On top of a lifting column, a turnstile carries a rider and a camera. This part joins the column to the turnstile's bearing and gives its brake something to press on.

Heights are from the column's end face.

- Column: 114 mm square tube, corners rounded 4 mm, with M6 threads at ±49.5 mm both ways.
- Bearing: crossed-roller ring, 120 mm outside, 15 mm high, foot at 17 mm. Its outer ring takes eight M5 screws on 105 mm; its inner ring, 87 mm across, must turn freely.
- Brake: a shoe curved for a 127 mm drum presses with 1,200 N, between 23.5 and 31.5 mm high.
- The rotating hub surrounds the drum with a 129 mm bore, from 19 mm upward.
- Load: 250 kg, and 495 N·m of tilting.
- Outdoor use; 40 a year.

Drum and bearing seat must share one axis, or the brake would grip unevenly round the turn. Both are therefore turned in one chucking, from 6061, and hard-anodised against the shoe's wear.

The flange is 158 mm across, which just covers the tube's corners, and 18 mm high, 1 mm under the hub. Four M6 screws sit in it outside the drum, in counterbores 7 mm deep. Tilting pulls two of them: 495 N·m / 106.5 mm / 2 = 2.3 kN each, modest for M6.

The drum rises to 32 mm, level with the ring's top. Its wall is only 3.5 mm thick, but the bearing's outer ring backs it against the shoe. A 90 mm recess, 2 mm deep, keeps the inner ring off the plate. Eight M5 threads, 12 mm deep, hold the outer ring.

The part in OpenSCAD (millimetres):

```openscad
// Top plate. Closes the top tube; its drum holds the slewing ring and takes the brake.

$fn = 96;

TOP_BOLT = 49.5;
TOP_PLATE_D = 158;
TOP_PLATE_T = 18;
DRUM_D = 127;
SLEW_Z = 17;
SLEW_H = 15;
SLEW_D = 120;
SLEW_PCD = 105;
PITCH = 0.8;       // M5
CLEAR = 6.6;       // M6
COUNTERBORE = 11;  // M6
BOTH = [-1, 1];

top = SLEW_Z + SLEW_H;
eps = 0.01;

// A hole down from the origin, open at the top.
module hole(d, depth) {
    translate([0, 0, -depth])
        cylinder(d = d, h = depth + eps);
}

// Blind threads; the core hole goes two pitches deeper.
module tapped(m, pitch, depth) {
    hole(m, depth);
    hole(m - pitch, depth + 2 * pitch);
}

module counterbored(seat, through) {
    hole(CLEAR, through + eps);
    hole(COUNTERBORE, seat);
}

module body() {
    rotate_extrude($fn = 360)
        polygon([
            [0, 0],
            [TOP_PLATE_D / 2 - 1, 0],
            [TOP_PLATE_D / 2, 1],
            [TOP_PLATE_D / 2, TOP_PLATE_T - 0.5],
            [TOP_PLATE_D / 2 - 0.5, TOP_PLATE_T],
            [DRUM_D / 2, TOP_PLATE_T],
            [DRUM_D / 2, top - 0.5],
            [DRUM_D / 2 - 0.5, top],
            [SLEW_D / 2 + 0.5, top],
            [SLEW_D / 2, top - 0.5],
            [SLEW_D / 2, SLEW_Z],
            [45, SLEW_Z],
            [45, SLEW_Z - 2],
            [0, SLEW_Z - 2]
        ]);
}

difference() {
    body();

    for (i = BOTH, j = BOTH)
        translate([i * TOP_BOLT, j * TOP_BOLT, TOP_PLATE_T])
            counterbored(7, TOP_PLATE_T);

    for (k = [0:7])
        rotate([0, 0, 22.5 + 45 * k])
            translate([SLEW_PCD / 2, 0, SLEW_Z])
                tapped(5, PITCH, 12);
}
```
